The visible upper body of a swinging brush arm holds a gear train and takes knocks of 20 N at the brush, 54 mm from the pivot. With the pivot as origin, the brush along -x and z = 0 at the joint with the cover below, it carries:
- three 2 mm idler pins at x -13.2, -25.2 and -37.2, and a 9 x 3 mm bush at the brush, over gears that reach z 4.5;
- a hub standing on it at z 6.9, with two 2.1 mm dowel holes on x and two 2 mm screws on y, all 4.9 mm out, and a 3 mm shaft through its middle;
- a return spring 16.3 mm across round that hub;
- a 4 x 3 mm magnet at (-32, 12.8), sensed from above;
- a 20.4 x 0.4 mm trim cap, glued on top over the brush;
- four cover screws at (-39, 11.7), (-39, -11.9), (-9.8, 10.2) and (-10.5, -11.8).

The gearbox ends at z 10.2 above it, and at z 11 beyond 12.2 mm from the pivot, but its 34° stop block, centred at 179° with the arm home, hangs to z 7.4 between radii 8.6 and 11; the arm swings 60° out (anticlockwise from above) and 14° in from home. A window in the gearbox's floor, between radii 11.5 and 13.8 and from 213° to 307° with the arm home, is open up to z 12.5 for a lug on this part. We need 500,000 a year.

It is a visible part with many seats, so it is an ABS injection moulding with 1.4 mm general walls, parted at its lower rim.

A well of 11.3 mm radius holds the spring and the hub, which stands on a 2 mm floor. Two moulded 2 mm dowels locate it. The well also cuts into the first idler's boss, so the stop block passes with 0.3 mm to spare.

Two 20° butts in the well meet that block. A 20 N knock gives 1,080 N mm, or 110 N at 9.8 mm. Over about 2.3 x 2.3 mm that is 21 MPa, which ABS stands.

The idler pins press into 1.98 mm holes, 3 mm deep. The magnet's pocket leaves 0.9 mm of skin, so the field reaches the sensor. The blade's top is chamfered, 3.5 mm wide by 2.6 mm high, with a narrower chamfer along part of the inner flank. The root rises 0.8 mm higher and ends 0.2 mm under the gearbox.

The model, in CadQuery:

```python
"""Arm shell. Its lower rim, the joint with the cover, is at z = 7.2 here: take 7.2 off for the brief's heights."""

import math
import cadquery as cq


def polar(radius, angle, about=(0, 0)):
    return (about[0] + radius * math.cos(math.radians(angle)), about[1] + radius * math.sin(math.radians(angle)))


def bearing(start, end):
    """The direction from one point to another, in degrees."""
    return math.degrees(math.atan2(end[1] - start[1], end[0] - start[0]))


WALL = 1.4
RIB = 1.0
DRAFT, RIB_DRAFT = 1.0, 0.6
LEAD_IN = 0.3
OUTPUT_PRESS = 0.05
PIN_PRESS = 0.02
MODULE = 0.5
ARM_MODULE = 0.6
ARM_PINION_TEETH, IDLER_TEETH, OUTPUT_TEETH = 24, 20, 36


def centres(teeth, other_teeth, module=MODULE):
    return module * (teeth + other_teeth) / 2


PIVOT = (0, 0)
IDLERS = [(-centres(ARM_PINION_TEETH, IDLER_TEETH, ARM_MODULE) - k * ARM_MODULE * IDLER_TEETH, 0) for k in range(3)]
BRUSH = (IDLERS[-1][0] - centres(IDLER_TEETH, OUTPUT_TEETH, ARM_MODULE), 0)
HOME_ANGLE = -47
SWING = 60
OVER_TRAVEL = 14
PILOT_D, CLEAR_D, COUNTERBORE_D, BOSS_D = 1.6, 2.3, 4.2, 4.6
PIN_D = 2.0
IDLER_PIN = 8
IDLER_PIN_Z = 6.9
CASE_BOTTOM = 18.2
ARM_SPLIT = 7.2
SHOULDER = 13.8
ARM_TOP = 16.4
SECTOR_TOP = 17.2
ARM_CEILING, CHAMFER_W = ARM_TOP - 1.5, 3.5
ARM = [(BRUSH, 16.4), ((-43.5, 73.1), 90), ((-22, -10.3), 5), ((-3, -5), 5), ((-3, 7.5), 5), ((-16, 11.9), 5)]
SECTOR = [(PIVOT, 14.2), ((-19.5, 9.2), 4), ((-11.5, -1), 16), ((-14.3, -7.8), 10.6)]
LOBE, LOBE_TOP = [((-18.6, 16.6), 3.2), ((-18.6, 12), 3.2), ((-9, 10.4), 3.2)], 12
FLANK_STEP, FLANK_EDGE, POCKET_MOUTH = -36, 1.3, (-19.4, -15.8)
SECTOR_POCKET = [((-21.2, 5.4), 0.8), ((-16.5, 11), 0.8), ((-19.6, 11.4), 0.8), ((-22.2, 9.6), 0.8)]
CAP_D, CAP_T = 20.4, 0.4
ARM_SCREWS = [(-39, 11.7), (-39, -11.9), (-9.8, 10.2), (-10.5, -11.8)]
COVER_BOSS_TOP = 8.5
SHELL_BOSS_BOTTOM = 11.9
LUG_ANGLE, LUG_SPAN, LUG_IN, LUG_OUT, LUG_TOP = 241.5, 8, 11.8, 13.5, 19.4
WELL_R, WELL_FLOOR, WELL_UNDERSIDE = 11.3, 14.1, 12.1
STOP_ANGLE, STOP_SPAN, STOP_R, BUTT_SPAN = 132, 34, 8.6, 20  # 21 MPa on their faces with 20 N on the arm's tip
HUB_BOLT_R = 4.9
HUB_SCREW_Z = 12.9
DOWEL_D = 2.0
DOWEL_H = 1.6
HUB_SCREWS, HUB_DOWELS = [[polar(HUB_BOLT_R, angle + side) for side in (0, 180)] for angle in (90, 0)]
BUSH_WALL = 1.5
SHAFT_D = 3.0
SPINDLE_D = 6.0
OUTPUT_SEAT_D = SPINDLE_D + 2 * BUSH_WALL - OUTPUT_PRESS
MAGNET_AT, MAGNET_D, MAGNET_H, MAGNET_TOP = (-32, 12.8), 4.0, 3.0, ARM_TOP - 0.9


def patch(x0, y0, x1, y1):
    return cq.Sketch().polygon([(x0, y0), (x1, y0), (x1, y1), (x0, y1), (x0, y0)])


def fan(inner, outer, start, end, about=PIVOT):
    """A part of a ring, between two angles."""
    centre, up = cq.Vector(*about, 0), cq.Vector(0, 0, 1)
    rim = cq.Edge.makeCircle(outer, centre, up, start, end)
    bore = cq.Edge.makeCircle(inner, centre, up, start, end)
    sides = [
        cq.Edge.makeLine(bore.startPoint(), rim.startPoint()),
        cq.Edge.makeLine(rim.endPoint(), bore.endPoint()),
    ]
    return cq.Sketch().face(cq.Wire.assembleEdges([rim, sides[1], bore, sides[0]]))


def belt(circles, inset=0.0):
    """The outline of a belt that runs anticlockwise round circles (centre, radius)."""
    circles = [(centre, radius - inset) for centre, radius in circles]
    pairs = list(zip(circles, circles[1:] + circles[:1]))
    normals = [bearing(a, b) - math.degrees(math.acos((ra - rb) / math.dist(a, b))) for (a, ra), (b, rb) in pairs]
    first, first_radius = circles[0]
    outline = cq.Workplane("XY").moveTo(*polar(first_radius, normals[-1], first))
    for k, ((a, ra), (b, rb)) in enumerate(pairs):
        turn = (normals[k] - normals[k - 1]) % 360
        outline = outline.threePointArc(
            polar(ra, normals[k - 1] + turn / 2, a), polar(ra, normals[k], a)
        ).lineTo(*polar(rb, normals[k], b))
    return cq.Sketch().face(outline.close().val())


def prism(sketch, bottom, top):
    return cq.Workplane("XY", origin=(0, 0, bottom)).placeSketch(sketch).extrude(top - bottom)


def drafted(sketch, wide, narrow, draft=DRAFT):
    """Extrudes a sketch from the height where it is drawn to another, up or down, narrowing by the draft."""
    solid = cq.Workplane("XY").placeSketch(sketch).extrude(abs(narrow - wide), taper=draft)
    if narrow < wide:
        solid = solid.mirror("XY")
    return solid.translate((0, 0, wide))


def boss(at, diameter, wide, narrow, draft=DRAFT):
    """A round drafted boss or pocket, with that diameter at the first height."""
    height = abs(narrow - wide)
    end_radius = diameter / 2 - height * math.tan(math.radians(draft))
    return cq.Solid.makeCone(
        diameter / 2, end_radius, height, cq.Vector(*at, wide), cq.Vector(0, 0, narrow - wide)
    )


def bore(at, diameter, mouth, end, lead_in=0.0):
    """A straight hole from the height of its mouth to another."""
    hole = cq.Solid.makeCylinder(
        diameter / 2, abs(end - mouth), cq.Vector(*at, mouth), cq.Vector(0, 0, end - mouth)
    )
    if lead_in:
        hole = hole.fuse(
            boss(at, diameter + 2 * lead_in, mouth, mouth + math.copysign(1.5 * lead_in, end - mouth), 45)
        )
    return hole


def cored(at, diameter, mouth, end, lead_in=0.0):
    """A deep hole, with the draft of its core pin; it has that diameter half way down."""
    at_mouth = diameter + abs(end - mouth) * math.tan(math.radians(RIB_DRAFT))
    hole = boss(at, at_mouth, mouth, end, RIB_DRAFT)
    if lead_in:
        hole = hole.fuse(
            boss(at, at_mouth + 2 * lead_in, mouth, mouth + math.copysign(1.5 * lead_in, end - mouth), 45)
        )
    return hole


CHAMFER_ANGLE = math.degrees(math.atan2(CHAMFER_W, ARM_TOP - SHOULDER))


def drawn_in(z):
    """How far the draft has moved the arm's flank at that height."""
    return (z - ARM_SPLIT) * math.tan(math.radians(DRAFT))


def arm_body():
    """The outside of the arm shell: a chamfered blade, and the raised sector at its root.
    The inner flank has a smaller chamfer from a step onward, and carries a low lobe."""
    sector = drafted(belt(SECTOR), ARM_SPLIT, SECTOR_TOP).faces(">Z").edges().fillet(0.3)
    lobe = drafted(belt(LOBE), ARM_SPLIT, LOBE_TOP).faces(">Z").edges().fillet(0.5)
    flank_outline = belt(ARM, drawn_in(SHOULDER)).face(patch(FLANK_STEP, 8, -9, 20), mode="i")
    flank = drafted(flank_outline, SHOULDER, ARM_TOP).faces(">Z").edges().chamfer(FLANK_EDGE)
    return (
        drafted(belt(ARM), ARM_SPLIT, SHOULDER)
        .union(drafted(belt(ARM, drawn_in(SHOULDER)), SHOULDER, ARM_TOP, CHAMFER_ANGLE))
        .union(sector)
        .union(lobe)
        .union(flank)
    )


def make_arm_shell():
    inner_shoulder = SHOULDER - 0.7
    dowel = (
        cq.Workplane("XY", origin=(0, 0, WELL_FLOOR))
        .circle(DOWEL_D / 2)
        .extrude(DOWEL_H)
        .faces(">Z")
        .edges()
        .chamfer(LEAD_IN)
    )
    # Gear room
    behind_flank = belt(ARM, WALL + drawn_in(inner_shoulder)).face(patch(FLANK_STEP + WALL, 8, -12, 20), mode="i")
    part = (
        arm_body()
        .cut(drafted(belt(ARM, WALL), ARM_SPLIT, inner_shoulder))
        .cut(drafted(belt(ARM, WALL + drawn_in(inner_shoulder)), inner_shoulder, ARM_CEILING, CHAMFER_ANGLE))
        .cut(drafted(belt(SECTOR, WALL), ARM_SPLIT, ARM_CEILING))
        .cut(drafted(belt(LOBE, WALL), ARM_SPLIT, LOBE_TOP - WALL))
        .cut(drafted(behind_flank, inner_shoulder, ARM_CEILING, 8))
    )
    # Bosses for the idler pins; the well cuts into the first, so that the case's stop passes it
    for at in IDLERS:
        part = part.union(boss(at, BOSS_D, ARM_CEILING, SHELL_BOSS_BOTTOM))
    # Well of the return spring; the hub stands on its floor, on two dowels, and is screwed from below
    part = part.union(boss(PIVOT, 2 * (WELL_R + WALL) + 0.6, ARM_CEILING, WELL_UNDERSIDE))
    part = part.cut(boss(PIVOT, 2 * WELL_R, SECTOR_TOP, WELL_FLOOR))
    for at in HUB_DOWELS:
        part = part.union(dowel.translate((*at, 0)))
    part = part.cut(bore(PIVOT, SHAFT_D + 2 * LEAD_IN, WELL_FLOOR, WELL_UNDERSIDE, LEAD_IN))
    for at in HUB_SCREWS:
        part = part.cut(bore(at, COUNTERBORE_D, WELL_UNDERSIDE, HUB_SCREW_Z))
        part = part.cut(bore(at, CLEAR_D, HUB_SCREW_Z, WELL_FLOOR))
    # The two butts that meet the case's stop
    at_home = STOP_ANGLE - HOME_ANGLE
    for start in (at_home + STOP_SPAN / 2 + OVER_TRAVEL, at_home - STOP_SPAN / 2 - SWING - BUTT_SPAN):
        butt = fan(STOP_R, WELL_R + 0.2, start, start + BUTT_SPAN)
        part = part.union(drafted(butt, WELL_FLOOR, SECTOR_TOP - 0.3, RIB_DRAFT))
    # Lug, with its low rib
    lug = fan(LUG_IN, LUG_OUT, LUG_ANGLE - LUG_SPAN / 2, LUG_ANGLE + LUG_SPAN / 2)
    part = part.union(prism(lug, SECTOR_TOP, LUG_TOP))
    lug_rib = fan(LUG_OUT - RIB, LUG_OUT, LUG_ANGLE - 38, LUG_ANGLE)
    part = part.union(prism(lug_rib, SECTOR_TOP, CASE_BOTTOM - 0.3))
    # Seats of the idler pins, and bosses for the output bush, the screws and the magnet
    for at in IDLERS:
        part = part.cut(bore(at, PIN_D - PIN_PRESS, SHELL_BOSS_BOTTOM, IDLER_PIN_Z + IDLER_PIN, LEAD_IN))
    part = part.union(boss(BRUSH, OUTPUT_SEAT_D + 2 * WALL, ARM_CEILING, SHELL_BOSS_BOTTOM))
    part = part.cut(bore(BRUSH, OUTPUT_SEAT_D, SHELL_BOSS_BOTTOM, ARM_CEILING, LEAD_IN))
    for at in ARM_SCREWS:
        part = part.union(boss(at, BOSS_D - 0.4, ARM_CEILING + 0.3, COVER_BOSS_TOP))
        part = part.cut(cored(at, PILOT_D, COVER_BOSS_TOP, ARM_CEILING, LEAD_IN))
    part = part.union(boss(MAGNET_AT, MAGNET_D + 2 * RIB + 0.2, ARM_CEILING, MAGNET_TOP - MAGNET_H))
    part = part.cut(bore(MAGNET_AT, MAGNET_D + 0.1, MAGNET_TOP - MAGNET_H, MAGNET_TOP, LEAD_IN))
    # Recess of the trim cap, and the four-cornered pocket in the sector, which opens to the inner flank
    part = part.cut(bore(BRUSH, CAP_D + 0.2, ARM_TOP, ARM_TOP - CAP_T))
    left, right = POCKET_MOUTH
    for outline in (belt(SECTOR_POCKET, -1.2), patch(left - 1.2, 10, right + 1.2, 16)):
        part = part.union(drafted(outline, ARM_CEILING + 0.3, WELL_UNDERSIDE + 0.2))
    for outline in (belt(SECTOR_POCKET), patch(left, 11, right, 18)):
        part = part.cut(drafted(outline, SECTOR_TOP, WELL_UNDERSIDE + WALL))
    return part


result = make_arm_shell()
```
